This is the door's half of an oven hinge. It stays on the cooker when the door is slid off for cleaning. Measure heights up the door from the pivot, and widths inward from the bracket's outer face, along which the fixed hinge arm turns.

- Pivot and link pins: rivets with 4 mm tails, at heights 0 and 55, both 10 from the door liner's inner face.
- Liner: two 3.5 mm tapping screws, 13 in from the outer face, at heights 15 and 95.
- Pocket in the door: 17.4 deep from the liner's inner face, 22 wide, open at the bottom, from height 20 to 330.
- Load: 110 N on each bracket, half of the door's 220 N, across the open door, 380 from the pivot, when somebody leans on it.
- Greasy, up to 120 °C.
- 200,000 a year for left and right hinges.

With the door open, the bending is greatest at the link pin: 110 N × 325 mm = 35.75 N m. I use an angle of 2 mm S355MC steel. Its web is 17.25 mm deep, which leaves 0.15 mm of play in the pocket, and its flange is 20 mm wide. Less the rivet hole, the section modulus is about 123 mm³, so the bracket alone sees 291 MPa. S235 yields at 235 MPa, and would need the liner, screwed to it on both sides of the pin, to take about a fifth of the bending. The 355 MPa yield of S355MC is enough without the liner. A proof load has to confirm this.

The web carries the two rivets in 4.1 mm holes. The flange lies on the liner and takes the screws in 2.8 mm pilot holes, where the 2 mm sheet is thick enough for a thread. At 274 mm long, the bracket guides the door over most of the pocket.

All holes are repeated from the other end, so the piece turned over serves the opposite hinge. It is stamped, bent, tumbled and zinc-plated.

The model, in CadQuery:

```python
"""Door bracket. The hinge's blade, off which the door slides once two screws are out; turned over, it serves the left side.

x runs outward from the door's middle, y from the pins toward the liner, z up the door from the blade's middle, 130 above the pivot.
Steel: S355MC, since S235 would yield at the link pin without the liner's help.
"""

import cadquery as cq

PILOT = 2.8
DOOR_HALF = 10
UPRIGHT_T = 0.6
DOOR_BOND = 2
HINGE_T, HINGE_X, PLAY, LINK_PIN = 2, 322, 0.15, 55  # HINGE_X: outer face of the door bracket
BRACKET_W, BRACKET_END, BRACKET_MID, BRACKET_SCREWS = 20, 7, 130, [(309, 15), (309, 95)]
TAIL_D = 4
SIDES = (1, -1)


def holes(plane, origin, d, places, reach=4):
    return cq.Workplane(plane, origin=origin).pushPoints(places).circle(d / 2).extrude(reach, both=True)


y, x = DOOR_HALF - HINGE_T / 2, HINGE_X - HINGE_T / 2
low = DOOR_BOND + UPRIGHT_T + PLAY - DOOR_HALF
inner_x, inner_y = HINGE_X - HINGE_T, DOOR_HALF - HINGE_T
r = 1.6  # inside of the bend

bracket = (
    cq.Workplane("XY")
    .moveTo(HINGE_X, low)
    .lineTo(HINGE_X, inner_y - r)
    .tangentArcPoint((inner_x - r, DOOR_HALF), relative=False)
    .lineTo(HINGE_X - BRACKET_W, DOOR_HALF)
    .lineTo(HINGE_X - BRACKET_W, inner_y)
    .lineTo(inner_x - r, inner_y)
    .tangentArcPoint((inner_x, inner_y - r), relative=False)
    .lineTo(inner_x, low)
    .close()
    .extrude(BRACKET_MID + BRACKET_END, both=True)
    .cut(holes("YZ", (x, 0, 0), TAIL_D + 0.1, [(0, s * (z - BRACKET_MID)) for s in SIDES for z in (0, LINK_PIN)]))
    .cut(holes("XZ", (0, y, 0), PILOT, [(at, s * (z - BRACKET_MID)) for s in SIDES for at, z in BRACKET_SCREWS]))
)

result = bracket
```
